- One of ten poles in one of a servo rotor's two rows; it drives flux across the gap into twelve stator teeth.
- Seat: a steel cylinder 53 mm in diameter, 21 mm long for each row. Ribs 1 mm wide and 0.8 mm high stand every 36° between the poles.
- Outside: a 0.2 mm glass band, then at least 0.4 mm of running gap to a 60.4 mm bore.
- Field: enough for 0.44 mWb in a tooth. It should rise and fall smoothly, so that the shaft turns without cogging.
- Load: 18 N along the rim at peak torque; up to 6,000 rpm.
- Rotor up to 130 °C while the coils push against the field.
- 400,000 a year.

NdFeB gives this flux from about 3 mm of depth; ferrite has only about a third of its field. A high-temperature grade, N45UH, keeps its magnetism at 130 °C against the coils.

The section is a plain arc, 3 mm thick in the middle and 1.2 mm at the edges. The thin edges weaken the field toward the next pole, which smooths it and lowers cogging. With the band, the 3 mm crown leaves a running gap of 0.5 mm.

It spans 33° of the 36° pitch, which leaves about 0.2 mm on each side of the rib for glue. The edges stand above the 0.8 mm ribs.

The magnet weighs 6 g, so at 6,000 rpm it pulls outward with 66 N. Over 320 mm² of glue that is 0.2 MPa, and the band backs it up.

Pressing and sintering give the blank. Both arcs are then ground, because they set the glue joint and the gap, and the magnet is plated against corrosion.

The model, in CadQuery:

```python
"""Magnet. An arc that thins toward its edges."""

import math

import cadquery as cq

STACK = 42
CORE_D = 53
MAGNET_T = 3
MAGNET_EDGE = 1.2
MAGNET_ARC = 33
ROW = STACK / 2


def polar(radius, angle):
    a = math.radians(angle)
    return (radius * math.cos(a), radius * math.sin(a))


seat, half = CORE_D / 2, MAGNET_ARC / 2
edge, top = (CORE_D / 2 + thickness for thickness in (MAGNET_EDGE, MAGNET_T))

result = (
    cq.Workplane("XY")
    .moveTo(*polar(seat, -half))
    .threePointArc((seat, 0), polar(seat, half))
    .lineTo(*polar(edge, half))
    .threePointArc((top, 0), polar(edge, -half))
    .close()
    .extrude(ROW)
)
```
